Job: the shaft of a 65 Nm peak, 3000 rpm servo motor. Stations in mm from the mounting face, rearwards positive.

- -60 to 0: customer's hub, 32 k6, plain, with an M12 centre thread; a shoulder at 0.
- 5: lip of a 38 mm shaft seal.
- 17 to 40: ball bearing, 40 bore, which fixes the shaft both ways against 700 N; it goes on from the front.
- 52 to 232: rotor parts, bore 50, shrunk on from the rear against a stop at 52.
- 285 to 301: ball bearing, 30 bore, pushed on from the rear; its spring presses it forwards with 150 N.
- 315: encoder with a 1:10 male taper, 9.25 at the mouth and 12 long, drawn in by an M5 screw that reaches 22 mm into the shaft.

Belt pull is 2,000 N at -30. Build 2,000 a year.

Diameters rise from both ends to a 56 mm collar at 46 to 52, so each part slides on from its own side. The collar stops the rotor parts, a 50 mm shoulder backs the front bearing and a 37 mm one the rear bearing. A circlip groove ending at 17 holds the front bearing against inward thrust.

Belt pull bends the step at 0 with 2000 x 30 = 60 Nm, or 19 MPa on 32 mm; peak torque adds 10 MPa of shear. Plain C45 is enough, and it hardens locally under the seal's lip.

The shaft is turned, then ground between centres on the hub, seal, bearing and rotor seats only. The bearing seats are 0.01 mm over size. The rotor seat is 50.06 mm, a shrink fit that needs no key.

The taper bore is 14 mm deep, 2 mm more than the encoder's taper. The M5 thread runs to 26 mm, so the screw never bottoms.

CAD program (CadQuery, mm):

```python
"""Shaft."""

import cadquery as cq

PITCH = {2.5: 0.45, 3: 0.5, 4: 0.7, 5: 0.8, 8: 1.25, 12: 1.75}
K_FIT = 0.01  # k5 and k6 seats
SHEET, SHEETS = 0.5, 320
STACK_L, STACK_AT = SHEET * SHEETS, 62
CORE_BORE = 50
CORE_SHRINK = 0.06
BALANCE_T = 10
FRONT_BEARING, FRONT_BEARING_AT = (40, 90, 23), 17  # 6308, locating: 27,000 h at 3000 rpm with 2000 N on the shaft end
REAR_BEARING, REAR_BEARING_AT = (30, 62, 16), 285  # 6206, floating
SEAL = (38, 52, 7)  # DIN 3760 A
CLIP_GROOVE_D = 37.5
CLIP_GROOVE_W = 1.85
BEARING_END_AT = FRONT_BEARING_AT + FRONT_BEARING[2]
SHAFT_D, SHAFT_OUT, SHAFT_END_AT = 32, 60, 315
CENTRE_TAP, CENTRE_DEPTH = 12, 28
SHOULDER_D, COLLAR_D, COLLAR_L, NECK_D, ABUTMENT_D, TAIL_D = 50, 56, 6, 44, 37, 26
JOURNAL_AT, ABUTMENT_AT = 11, 276
TAPER_D, TAPER_L, TAPER, TAPER_TAP_DEPTH = 9.25, 14, 0.1, 26  # encoder seat, 1:10
ROTOR_AT, ROTOR_END_AT = STACK_AT - BALANCE_T, STACK_AT + STACK_L + BALANCE_T


def revolved(points):
    """A round piece from its (radius, z) section."""
    return cq.Workplane("XZ").polyline(points).close().revolve(360, (0, 0, 0), (0, 1, 0))


def inside_of(profile):
    """What lies between a profile and the axis."""
    return revolved([*profile, (0, profile[-1][1]), (0, profile[0][1])])


def ring(bore, outside, z0, z1):
    """A plain ring."""
    r0, r1 = bore / 2, outside / 2
    return revolved([(r0, z0), (r1, z0), (r1, z1), (r0, z1)])


def drill_depth(d, depth):
    """How deep the core hole of a blind thread goes."""
    return depth + 3 * PITCH[d]


SHAFT_STEPS = [  # from the output end: diameter, where the step ends, and the chamfer at its free edge
    (SHAFT_D + K_FIT, 0, 1), (SEAL[0], JOURNAL_AT, 1), (FRONT_BEARING[0] + K_FIT, BEARING_END_AT, 0.4),
    (SHOULDER_D, ROTOR_AT - COLLAR_L, 0.5), (COLLAR_D, ROTOR_AT, 0.5), (CORE_BORE + CORE_SHRINK, ROTOR_END_AT + 1, 1),
    (NECK_D, ABUTMENT_AT, 0.5), (ABUTMENT_D, REAR_BEARING_AT, 0.5),
    (REAR_BEARING[0] + K_FIT, REAR_BEARING_AT + REAR_BEARING[2] + 1, 0.6), (TAIL_D, SHAFT_END_AT, 0.5)]


def shaft_profile():
    """The shaft's outline."""
    points, start = [], -SHAFT_OUT
    for d, end, edge in SHAFT_STEPS:
        r = d / 2
        points += [(r - edge, start), (r, start + edge)] if start < ROTOR_AT else [(r, start)]
        points += [(r, end - edge), (r - edge, end)] if end >= ROTOR_AT else [(r, end)]
        start = end
    return points


TAPER_BORE = [(TAPER_D / 2, SHAFT_END_AT), ((TAPER_D - TAPER * TAPER_L) / 2, SHAFT_END_AT - TAPER_L)]
TAPER_TAP = 5
FRONT_CENTRE_D, REAR_CENTRE_D = 18, 12

shaft = inside_of(shaft_profile()).cut(
    ring(CLIP_GROOVE_D, FRONT_BEARING[0] + 2, FRONT_BEARING_AT - CLIP_GROOVE_W, FRONT_BEARING_AT)
)

# output end: core hole, then thread and centre
shaft = (
    shaft.faces("<Z").workplane()
    .hole(CENTRE_TAP - PITCH[CENTRE_TAP], drill_depth(CENTRE_TAP, CENTRE_DEPTH))
    .faces("<Z").workplane()
    .cskHole(CENTRE_TAP, FRONT_CENTRE_D, 60, CENTRE_DEPTH)
)

# encoder end: core hole, thread and centre, then the taper
shaft = (
    shaft.faces(">Z").workplane()
    .hole(TAPER_TAP - PITCH[TAPER_TAP], drill_depth(TAPER_TAP, TAPER_TAP_DEPTH))
    .faces(">Z").workplane()
    .cskHole(TAPER_TAP, REAR_CENTRE_D, 60, TAPER_TAP_DEPTH)
    .cut(inside_of(TAPER_BORE))
)

result = shaft
```
